So that a pool cleaner lands on its feet, closed-in air must hold up its rear, at depths to 3 m (30 kPa) and in water of 0 to 45 °C. This part is the right half of that air vessel and meets its left half on the cleaner's middle plane. Taking x back from the hose outlet's axis and z up from the floor, it fixes to a 5 mm thick upright keel on the middle plane, which has 3.9 mm holes at (35.5, 112) and (48, 88) for 3.5 mm screws with 6.6 mm heads. The keel's edge curves round the front and underside of the vessel, through about (70, 89), (48, 97), (40, 114), (43, 132) and (52, 144). The turret's underside at z = 178 bounds it above, as does a duct at z = 143 as far back as x = 50. Below, the rear hood rises from z = 57 at x = 42 to z = 85 at x = 84. The neck stands at x = 25 in front, and the pods 67 mm to each side.

Air that leaks out cannot be replaced, so this half has no opening into its bulb: the screws sit in a separate tail. I mould it in ASA, with a 2 mm wall and a flat land at the seam for welding.

The bulb is about 50 mm long and 53 mm high at the seam, and rounds over to a small end face 60 mm out. A curved wall carries the water's pressure mainly as compression: 0.03 MPa x 26 mm / 2 mm is about 0.4 MPa. The end is nearly flat over some 40 mm and bends instead: as a plate merely supported at its rim, it sees at most 1.25 x 0.03 MPa x (20 mm / 2 mm)² = 3.8 MPa, about a tenth of what ASA yields at.

The tail straddles the keel with 0.1 mm to spare. Two bosses of 10.6 mm take the screws, with the heads sunk to a floor 2.5 mm thick, so a 16 mm screw still reaches well into the other half. The tail is hollow, with outer walls near 2 mm, to avoid sink marks. Where it joins the bulb, though, the two share a wall of about 4 mm, because the hollow's core must draw past the seam's ridge. That wall cools last and can sink, but only toward the bulb's inside or the hollow, where it doesn't show. Everything draws away from the seam, so a plain open-and-shut tool will do.

The part in build123d (millimetres):

```python
"""Right float half, drawn in side view: x back from the hose outlet's axis, y up from the floor (the brief's z), and the seam at z = 0, with this half toward -z."""

import functools
import math
from build123d import *

WALL = 2.5
THIN = 2.0
DRAFT = 0.7
PIN_DRAFT = 0.6
SCREW_HEAD = 6.6
PILOT = 2.85
SCREW_HOLE = 3.9
FLOAT = [(72, 147.5), (57, 143), (47, 131), (44, 116), (49, 101), (62, 94.5), (78, 97), (90, 109), (94.5, 126), (88, 141)]
FLOAT_END = [(73, 135), (67, 133), (63.5, 128.5), (62.5, 123), (65, 118), (70.5, 115), (76.5, 115.5), (81.5, 119.5), (83, 125.5), (80, 132)]
FLOAT_SWELL = dict(width=60, at=125, slope=0, fullness=4.5, lean=0.15)
FLOAT_TAIL = [(51, 125, 3), (28.5, 120, 5), (29, 98, 8), (42, 80, 6), (60, 83, 4), (64, 101, 3)]
FLOAT_SCREWS = [(35.5, 112), (48, 88)]
TAIL_FOOT, TAIL_HALF = WALL + 0.1, 14
SEAM_RISE, SEAM_HALF = 1.5, 3
DIRECTOR = (0.7, 0.4)  # energy director of the welded seams: wide and high


def outline(corners, inset=0.0):
    """A sketch through corners (x, y, radius), drawn in by inset."""
    points = [Vector(c[0], c[1]) for c in corners]
    hand = math.copysign(1, sum(a.cross(b).Z for a, b in zip(points, points[1:] + points[:1])))
    turns = []
    for k, corner in enumerate(corners):
        come, go = (points[k] - points[k - 1]).normalized(), (points[(k + 1) % len(points)] - points[k]).normalized()
        turn = math.atan2(come.cross(go).Z, come.dot(go))
        tip = points[k] + Vector(0, 0, hand).cross(come + go) * (inset / (1 + come.dot(go)))
        radius = max(corner[2] - inset * hand * math.copysign(1, turn), 0.2) if corner[2:] and corner[2] else 0
        leg = radius * math.tan(abs(turn) / 2)
        turns.append((tip - come * leg, tip + (go - come).normalized() * (radius / math.cos(turn / 2) - radius), tip + go * leg) if radius else (tip,))
    edges = []
    for k, turn in enumerate(turns):
        edges += [Edge.make_three_point_arc(*turn)] if len(turn) == 3 else []
        edges.append(Edge.make_line(turn[-1], turns[(k + 1) % len(turns)][0]))
    return Face(Wire(edges))


def slope(height, draft=DRAFT):
    return abs(height) * math.tan(math.radians(draft))


def block(corners, z0, z1, inset=0.0, draft=DRAFT, edge=0, plane=Plane.XY):
    """An outline raised from z0 to z1, narrowing by its draft; edge rounds the far end."""
    solid = Solid.make_loft([(Pos(0, 0, z) * outline(corners, inset + slope(z - z0, draft))).outer_wire() for z in (z0, z1)], ruled=True)
    if edge:
        solid = solid.fillet(edge, solid.faces().sort_by(Axis.Z)[-1 if z1 > z0 else 0].edges())
    return plane.location * solid


def post(at, d, z0, z1, draft=DRAFT, edge=0, plane=Plane.XY):
    """A round boss or core pin, d across at z0, narrowing toward z1."""
    seat = Plane((at[0], at[1], z0), x_dir=(1, 0, 0), z_dir=(0, 0, z1 - z0))
    height = abs(z1 - z0)
    solid = Solid.make_cone(d / 2, d / 2 - slope(height, draft), height, seat) if draft else Solid.make_cylinder(d / 2, height, seat)
    if edge:
        solid = solid.fillet(edge, solid.faces().sort_by(Axis.Z)[-1 if z1 > z0 else 0].edges())
    return plane.location * solid


def pilot(at, z0, z1, plane=Plane.XY):
    """The cored hole of a thread-forming screw."""
    return post(at, PILOT, z0, z1, PIN_DRAFT, plane=plane)


def cut(*tools):
    """Takes the tools out of the part that is being built."""
    add(list(tools), mode=Mode.SUBTRACT)


def other_hand(part):
    with BuildPart() as piece:
        add(part.mirror(Plane.XY))
    return piece.part


def drawn_in(points, inset):
    """The points of a smooth, anticlockwise outline, moved inward."""
    points = [Vector(*p) for p in points]
    ways = [((points[(k + 1) % len(points)] - p).normalized() + (p - points[k - 1]).normalized()).normalized() for k, p in enumerate(points)]
    return [p + Vector(0, 0, inset).cross(way) for p, way in zip(points, ways)]


def smooth(points, pace):
    """A closed spline through the points, paced like the outline pace."""
    steps = [math.dist(a, b) ** 0.5 for a, b in zip(pace, pace[1:] + pace[:1])]
    return Wire([Edge.make_spline(points, periodic=True, parameters=[sum(steps[:k]) for k in range(len(steps) + 1)])])


def swell(seam, end, wall, width, at, slope, fullness, lean):
    """A bulb that rises from its seam outline and rounds over to its end face, width high at height at; with a wall, the room inside."""
    low, high, sections = drawn_in(seam, wall), drawn_in(end, wall / 4), []
    for angle in range(0, 81, 8):
        c, s = math.cos(math.radians(angle)), math.sin(math.radians(angle))
        reach = (c ** fullness + s ** fullness) ** (-1 / fullness)
        rise, closed = s * reach, lean * s * reach + (1 - lean) * (1 - c * reach)
        points = [a + (b - a) * (closed / 0.85) for a, b in zip(low, high)]
        floor = -1 if wall else 0
        sections.append(smooth([Vector(p.X, p.Y, floor + rise * (width - wall * math.hypot(1, slope) - floor + slope * (p.Y - at))) for p in points], seam))
    return Solid.make_loft(sections)


def seam_plate(seam, inset, z0, z1, grown=0.0):
    """The seam's outline as a plate, which widens by grown from z0 to z1."""
    return Solid.make_loft([Pos(0, 0, z) * smooth(drawn_in(seam, step), seam) for z, step in ((z0, inset), (z1, inset - grown))], ruled=True)


def bulb_half(seam, end, shape, tail, screws, left, hole=SCREW_HOLE):
    """Half of a welded bulb with a raised, stepped seam, and a hollow tail that straddles the body's keel."""
    with BuildPart() as half:
        add(block(tail, TAIL_FOOT, TAIL_HALF, edge=2.5))
        cut(block(tail, TAIL_FOOT - 1, TAIL_HALF - THIN, inset=1.8) - seam_plate(seam, -SEAM_RISE - 0.1, 0, TAIL_HALF, 0.25))
        if left:
            add([post(at, 8.4, TAIL_HALF - 1, TAIL_FOOT) for at in screws])
            cut(*(pilot(at, TAIL_FOOT, TAIL_HALF - 1.5) for at in screws))
        else:
            add([post(at, 10.6, TAIL_HALF - 1.5, TAIL_FOOT) for at in screws])
            cut(*(post(at, SCREW_HEAD + 0.7, TAIL_HALF, TAIL_FOOT + WALL) for at in screws), *(post(at, hole, 0, TAIL_HALF, draft=0) for at in screws))
        add(swell(seam, end, 0, **shape))
        add(seam_plate(seam, 0.1 - SEAM_RISE, -1.2 if left else 1.2, SEAM_HALF, 0.1))
        cut(seam_plate(seam, -0.2, -2, 0), swell(seam, end, THIN, **shape))
        if left:  # the ridge melts into the other half's land, and the step hides the flash
            wide, high = DIRECTOR
            add(seam_plate(seam, (THIN - wide) / 2 - 0.1, 0.2, -high, -0.35) - seam_plate(seam, (THIN + wide) / 2 + 0.1, 0.2, -high, 0.35))
    return half.part


@functools.cache
def make_right_float():
    return other_hand(bulb_half(FLOAT, FLOAT_END, FLOAT_SWELL, FLOAT_TAIL, FLOAT_SCREWS, False))


result = make_right_float()
```
